A tabletop furnace with a high head needs ballast in its base so that a nudge does not tip it. Datum: centre of the base's inner floor, x to the user, in mm.
- At least 0.35 kg, as low as possible.
- Floor 126 across, its sides bulged 2.3, corners R22.5; a cord notch 46 wide, corners R4, reaches in to x −56. The walls have 0.7 foot radii.
- Posts Ø10.5 at (±30, ±45), with 0.7 foot radii.
- Held at (0, ±45) by bosses Ø6.3, 5.5 high, foot radii 0.7, each with a tapping screw and a Ø12 washer.
- Fuse well Ø23 at (−28, 21), foot radius 0.7.
- Stay 5 mm from live parts: mains inlet, y ±15, back to x −35.5; switch terminals, x 34 to 45, y ±7, from 7 above the floor.
- Wired circuit board from 13.9 above the floor.
- Dry indoor air; 3,000 a year.

The ballast must be dense and flat, so it is a 6 mm plate of mild steel, laser-cut and zinc plated. At 6 mm it stands 0.5 mm above the bosses, and the washers clamp it rather than the plastic.

The outline is 114 mm square with R14 corners. Two bites keep it off the live parts. The front one, 34 mm wide, starts at x 26, 8 mm short of the switch terminals. The rear one runs from y −21 to 33.5 and in to x −15.5, which clears the inlet by 6 mm and the wall of the fuse well by 1 mm. Its flared mouth passes the corner of the cord notch by a little over 1 mm. Both walls have a 0.7 foot radius: a bite from y −20 to 33 would still clear the inlet by 5 mm, but would pass these walls by only about 0.5 mm. The radii would then reach up to 0.2 mm under the plate's sharp lower edge, and it would not lie flat.

Holes of Ø12.5 and Ø8 pass the posts and bosses with their foot radii. All are wider than the plate is thick, which suits the laser.

About 8,920 mm² remain: 8,920 × 6 × 7.85×10⁻⁶ = 0.42 kg.

The model, in OpenSCAD:

```openscad
// Weight. Cut away 5 mm or more round the live terminals of inlet, fuse holder and rocker

$fn = 96;

BOSS_D = 6;
ROOT = 0.7;
CASE_SCREWS = [for (x = [-30, 30], y = [-45, 45]) [x, y]];
POST_D = 10.5;
WEIGHT_W = 114;
WEIGHT_T = 6;
WEIGHT_SCREWS = [[0, -45], [0, 45]];
CORNER_R = 14;
NOTCH_R = 4;

module rounded_rect(size, r) {
    offset(r = r) offset(delta = -r) square(size, center = true);
}

// Centred on the plate's edge, with rounded inner corners and a flared mouth
module notch(size, r) {
    rounded_rect(size, r);
    difference() {
        square([2 * r, size[1] + 2 * r], center = true);
        for (x = [-1, 1], y = [-1, 1])
            translate([x * r, y * (size[1] / 2 + r)]) circle(r);
    }
}

linear_extrude(WEIGHT_T)
    difference() {
        rounded_rect([WEIGHT_W, WEIGHT_W], CORNER_R);
        translate([WEIGHT_W / 2, 0]) notch([62, 34], NOTCH_R);
        // Also clears the foot radii of the fuse well and the cord notch
        translate([-WEIGHT_W / 2, 6.25]) notch([83, 54.5], NOTCH_R);
        for (p = CASE_SCREWS)
            translate(p) circle(POST_D / 2 + ROOT + 0.3);
        for (p = WEIGHT_SCREWS)
            translate(p) circle(BOSS_D / 2 + ROOT + 0.3);
    }
```
